- Keeps rain and dust out of an inverter where its heat sink closes a window in the tub's back.
- Datum: the window's centre. The window is 330×272 mm with R5 corners; the sink's flat face is 364×308 mm.
- Fourteen M4 screws and the M4 stems of six pillars clamp the joint: x ±174 at z ±29, ±87 and ±145, and x ±35 and ±105 at z ±145. They come from inside, through 5 mm holes that open into the sealed space.
- Round each of the twenty a steel sleeve, 7 mm across and 2 mm long, sets the gap. The sleeves are laid in place before the sink is offered up.
- IP65, outdoors from -25 °C; the sink may reach 85 °C.
- One for each inverter, 20,000 a year.

The steel sleeves hold sink and tub 2 mm apart however hard the screws are tightened. Closed-cell foam 3 mm thick is therefore squeezed by 1 mm, a third, all round. Without the sleeves the foam would be crushed at the screws and slack between them.

The screw holes open into the sealed space, so foam only on the window's side of them would let water in through the holes. The gasket therefore covers the sink's whole border, 17 mm wide at the sides and 18 mm above and below. Outside the holes at least 182 - 174 - 3.5 = 4.5 mm of foam remains, and inside them 5.5 mm.

The twenty holes are 7 mm, the sleeves' own size, so the foam keeps the sleeves in place while the sink is brought up.

A steel-rule die cuts outline, window and holes together. The ring has no joint that could open.

The model, in OpenSCAD:

```openscad
// Sink gasket, drawn flat about the window's centre: y here is the brief's z, and z is the foam's thickness.

$fn = 96;

SEAL = 3;  // closed-cell foam, squeezed by a third
LIMITER_D = 7;  // sleeves in the gasket's holes, through which the screws clamp
SINK_W = 364;
SINK_L = 308;
WINDOW_W = 330;
WINDOW_H = 272;
WINDOW_R = 5;
SINK_SIDE_HOLES = [for (k = [0:5], s = [-1, 1]) [s * 174, (k - 2.5) * 58]];
SINK_HOLES = concat(
    SINK_SIDE_HOLES,
    [for (x = [-105, -35, 35, 105], y = [SINK_SIDE_HOLES[0][1], SINK_SIDE_HOLES[11][1]]) [x, y]]
);

module rounded_rectangle(size, r) {
    offset(r = r)
        square([size[0] - 2 * r, size[1] - 2 * r], center = true);
}

module flat_gasket(outside, inside, holes, d) {
    linear_extrude(height = SEAL)
        difference() {
            rounded_rectangle(outside, WINDOW_R);
            rounded_rectangle(inside, WINDOW_R);
            for (place = holes)
                translate(place)
                    circle(d = d);
        }
}

flat_gasket([SINK_W, SINK_L], [WINDOW_W, WINDOW_H], SINK_HOLES, LIMITER_D);
```
